- Last segment of a prosthetic index finger. It anchors the closing cord and carries a soft gripping pad.
- Datum: middle joint's axis, x toward the fingertip, z to the palm side.
- Finger before it: 18.4 mm wide, reaching 8.8 mm behind the axis and 11.7 mm in front of it, with a 50° bevel on the palm side. The joint bends by 90°.
- Hinge: a rubber link with a 6 mm round end at x = 8 on a 2 mm web. It slides in from the side and has a 2.4 mm split in its middle. A 2 mm plate on the web lies between the backs of the two segments, half of it on each side of the axis.
- Cord: 0.5 mm braid, doubled, arriving at z = 8 with up to about 45 N in both strands together. It must be replaceable.
- The finger should end within 50 mm of the axis.
- Grips objects up to 0.5 kg together with the other digits.
- 12 a year.

A cord that can be replaced shouldn't be glued in. It comes up one 2 mm bore, turns round the 2 mm of PLA between the bores and goes back down the other. The loop lies in a small pocket under the pad, which covers it.

The tip is 44 mm long and ends 45 mm from the axis, in a dome. Its root has a 40° bevel, which makes up the joint's 90° with the neighbour's 50°. The keyhole for the link has a ridge that catches the link's split.

The pad's recess is 28 mm long and 11.4 mm wide at its floor, and its walls lean outward by 10°. A dovetail groove, 2.5 mm deep, holds the pad without glue, so it can come out for a new cord. The walls take the sideways load.

The recess ends about 5 mm short of the fingertip, so very small things are nipped on bare PLA. That is the price of a closed rim round the pad. The tip prints standing on its root, with support under the bevel: the keyhole parts that side from the back, and it starts 1.2 mm above the bed.

The part in FreeCAD (millimetres):

```python
"""Index tip."""

import math

import FreeCAD as App
import Part
from FreeCAD import Vector

PLAY = 0.2  # a side, between printed faces
DIGITS = {
    "Index": dict(at=(-100, -27, -40), fan=-2, width=19, back=10, front=13, arm=8, base=35, tip=45, bent=(63, 75)),
    "Middle": dict(at=(-100, -5.5, -40), fan=1, width=20, back=10, front=13, arm=8, base=39, tip=50, bent=(55, 57)),
    "Ring": dict(at=(-94, 15.5, -37), fan=6, width=18, back=9.5, front=12.5, arm=7.5, base=35, tip=46, bent=(52, 54)),
    "Little": dict(at=(-81, 34.5, -29), fan=12, width=16, back=8.5, front=11.5, arm=7, base=29, tip=39, bent=(51, 50)),
    "Thumb": dict(at=(-36, -35, 34.5), width=24, back=11, front=15, arm=10, base=29, tip=48, bent=(45, 35)),
}
FINGER_BEVELS, LITTLE_BEVELS, THUMB_BEVELS = ((38, 42), (50, 40)), ((34, 46), (50, 40)), ((24, 24), (28, 22))
DIGIT_FULLNESS = 2.6
TIP_ROWS = [(0, 0.97, 0.88, 0.82), (0.25, 0.96, 0.72, 0.85), (0.5, 0.96, 0.56, 0.88), (0.75, 0.94, 0.55, 0.78), (1, 0.86, 0.56, 0.52)]
TIP_DOME = 0.5  # its length, as a share of the width
LINK_REACH, LINK_BALL, LINK_WEB, LINK_BEND = 8, 6, 2, 4.8  # joint to ball, ball, web, joint to where the web runs straight
CUSHION = 2
RIDGE_H, RIDGE_W, RIDGE_RAMP = 0.5, 2.2, 0.7  # a ridge in the middle of each keyhole
NECK, MOUTH_BACK, MOUTH_FRONT = LINK_WEB + 2 * PLAY, 2, 2.6  # a keyhole's mouth flares, so that the web bends over its whole length
LOOP_BORE, LOOP_SPREAD, LOOP_X, LOOP_SUNK, LOOP_POCKET = 2, 2, 14, 3.4, 5
PAD_FROM = 12
PAD_END = 5
PAD_WIDTH = 0.6
PAD_DRAFT = 10  # the walls of a pad's recess lean outward, which leaves its rim blunt
PAD_FLOOR = 0.52
PAD_SLOPE = 7
KEEL_FROM, KEEL_END, KEEL_NECK, KEEL_FOOT, KEEL_DEPTH = 8, 2, 4, 6.4, 2.5  # a dovetail under each pad runs on to its front end
SIDES = (-1, 1)


def sin(degrees):
    return math.sin(math.radians(degrees))


def cos(degrees):
    return math.cos(math.radians(degrees))


def tan(degrees):
    return math.tan(math.radians(degrees))


def steps(start, end, count):
    return [start + (end - start) * k / count for k in range(count + 1)]


def row_at(rows, x):
    """The sizes at x, on curves that pass through the rows and never overshoot them."""
    x = min(max(x, rows[0][0]), rows[-1][0])
    k = min(sum(row[0] <= x for row in rows), len(rows) - 1) - 1
    span = rows[k + 1][0] - rows[k][0]
    t, sizes = (x - rows[k][0]) / span, []
    for column in range(1, len(rows[0])):
        near = [min(max(i, 0), len(rows) - 2) for i in (k - 1, k, k + 1)]
        rates = [(rows[i + 1][column] - rows[i][column]) / (rows[i + 1][0] - rows[i][0]) for i in near]
        p, q = (2 * a * b / (a + b) * span if a * b > 0 else 0 for a, b in zip(rates, rates[1:]))
        sizes.append((1 - t) ** 2 * ((1 + 2 * t) * rows[k][column] + t * p) + t * t * ((3 - 2 * t) * rows[k + 1][column] + (t - 1) * q))
    return sizes


def oval_point(angle, half, under, over, fullness):
    """(y, z) on an oval: fullness 2 is an ellipse, more is squarer."""
    c, s = cos(angle), sin(angle)
    r = (abs(c) ** fullness + abs(s) ** fullness) ** (-1 / fullness)
    return half * r * c, (over if s > 0 else under) * r * s


def outline(x, points):
    curve = Part.BSplineCurve()
    curve.interpolate(
        Points=[Vector(x, y, z) for y, z in points],
        PeriodicFlag=True,
        Parameters=[float(k) for k in range(len(points) + 1)],
    )
    return Part.Wire([curve.toShape()])


def oval(x, half, under, over, fullness, count=24):
    return outline(x, [oval_point(a, half, under, over, fullness) for a in steps(-90, 270, count)[:-1]])


def polygon(points):
    return Part.Face(Part.makePolygon(points + points[:1]))


def rounded(length, width, near, far, z=0, grow=0):
    """A rectangle from x = 0 on, with a corner radius for each end, grown outward all round."""
    half = width / 2
    corners = [
        (length - far, half - far, far, 0),
        (near, half - near, near, 90),
        (near, near - half, near, 180),
        (length - far, far - half, far, 270),
    ]
    arcs = [Part.makeCircle(r + grow, Vector(x, y, z), Vector(0, 0, 1), a, a + 90) for x, y, r, a in corners]
    edges = []
    for arc, following in zip(arcs, arcs[1:] + arcs[:1]):
        edges += [arc, Part.makeLine(arc.valueAt(arc.LastParameter), following.valueAt(following.FirstParameter))]
    return Part.Wire(edges)


def rod(start, end, diameter):
    return Part.makeCylinder(diameter / 2, (end - start).Length, start, end - start)


def bevels(name):
    return {"Thumb": THUMB_BEVELS, "Little": LITTLE_BEVELS}.get(name, FINGER_BEVELS)


def digit_sizes(name, rows, share):
    d = DIGITS[name]
    return [size * factor for size, factor in zip((d["width"] / 2, d["back"], d["front"]), row_at(rows, share))]


def joint_room(bevel, width, reach=30):
    """What a joint takes from the segment on its +x side: end face, bevel, and a keyhole from flank to flank."""
    lower = [(-reach, -reach), (CUSHION / 2, -reach), (CUSHION / 2, -MOUTH_BACK), (LINK_BEND, -NECK / 2), (LINK_REACH, -NECK / 2)]
    upper = [(LINK_REACH, NECK / 2), (LINK_BEND, NECK / 2), (max(MOUTH_FRONT * tan(bevel), CUSHION / 2), MOUTH_FRONT), (reach * tan(bevel), reach), (-reach, reach)]
    room = polygon([Vector(x, -width / 2, z) for x, z in lower + upper]).extrude(Vector(0, width, 0))
    seat = [(0, width / 2), (LINK_BALL / 2, width / 2), (LINK_BALL / 2, RIDGE_W / 2), (LINK_BALL / 2 - RIDGE_H, RIDGE_W / 2 - RIDGE_RAMP)]
    profile = polygon([Vector(LINK_REACH - r, y, 0) for r, y in seat] + [Vector(LINK_REACH - r, -y, 0) for r, y in seat[::-1]])
    return room.fuse(profile.revolve(Vector(LINK_REACH, 0, 0), Vector(0, 1, 0), 360))


def tip_skin(name):
    d = DIGITS[name]
    dome = TIP_DOME * d["width"]
    stations = [(x, 1) for x in steps(0, d["tip"] - dome, 10)] + [(d["tip"] - dome * (1 - sin(a)), cos(a)) for a in (18, 36, 52, 66, 77, 85)]
    ovals = [oval(x, *(size * f for size in digit_sizes(name, TIP_ROWS, x / d["tip"])), DIGIT_FULLNESS - 0.6 * x / d["tip"]) for x, f in stations]
    return Part.makeLoft(ovals, True, False, False, 8)


def pad_floor(name):
    """The floor of a tip's recess, with its origin at the recess's near end."""
    return App.Placement(Vector(PAD_FROM, 0, PAD_FLOOR * DIGITS[name]["front"]), App.Rotation(Vector(0, 1, 0), PAD_SLOPE))


def pad_block(name):
    """The room of a tip's pad, from its floor to well outside the tip."""
    d = DIGITS[name]
    length, width = d["tip"] - PAD_FROM - PAD_END, PAD_WIDTH * d["width"]
    floor = rounded(length, width, 0.25 * width, 0.48 * width)
    top = rounded(length, width, 0.25 * width, 0.48 * width, d["front"], d["front"] * tan(PAD_DRAFT))
    return Part.makeLoft([floor, top], True, True)


def pad_keel(name):
    """The dovetail under a pad. It snaps into the solid middle of the tip, and the recess's walls take the shear"""
    flank = [(KEEL_NECK / 2, 0), (KEEL_NECK / 2, -0.6), (KEEL_FOOT / 2, 0.8 - KEEL_DEPTH), (KEEL_FOOT / 2 - 0.8, -KEEL_DEPTH)]
    profile = polygon([Vector(KEEL_FROM, y, z) for y, z in flank[::-1]] + [Vector(KEEL_FROM, -y, z) for y, z in flank])
    return profile.extrude(Vector(DIGITS[name]["tip"] - PAD_FROM - PAD_END - KEEL_FROM - KEEL_END, 0, 0))


def loop_bore(name, side):
    """From its mouth in the tip's bevel to the pocket under the pad."""
    d = DIGITS[name]
    return Vector(d["arm"] * tan(bevels(name)[1][1]), side * LOOP_SPREAD, d["arm"]), Vector(LOOP_X, side * LOOP_SPREAD, PAD_FLOOR * d["front"] - LOOP_SUNK)


name = "Index"

d = DIGITS[name]
tip = tip_skin(name)
tip = tip.cut(joint_room(bevels(name)[1][1], 2 * d["width"]))
tip = tip.cut(pad_block(name).transformed(pad_floor(name).toMatrix()))
tip = tip.cut(pad_keel(name).transformed(pad_floor(name).toMatrix()))

# The cord comes up one bore, turns under the pad and goes back down the other
bores = [loop_bore(name, side) for side in SIDES]
pocket = Part.Face(rounded(LOOP_POCKET, 2 * LOOP_SPREAD + LOOP_BORE + 1.4, 0.6, 0.6)).extrude(Vector(0, 0, d["front"]))
tip = tip.cut(pocket.translated(Vector(LOOP_X - 1, 0, bores[0][1].z - LOOP_BORE / 2 - PLAY)))
for start, end in bores:
    tip = tip.cut(rod(start + (start - end).normalize() * (2 * LOOP_BORE), end, LOOP_BORE))

result = tip.removeSplitter()
Part.show(result)
```
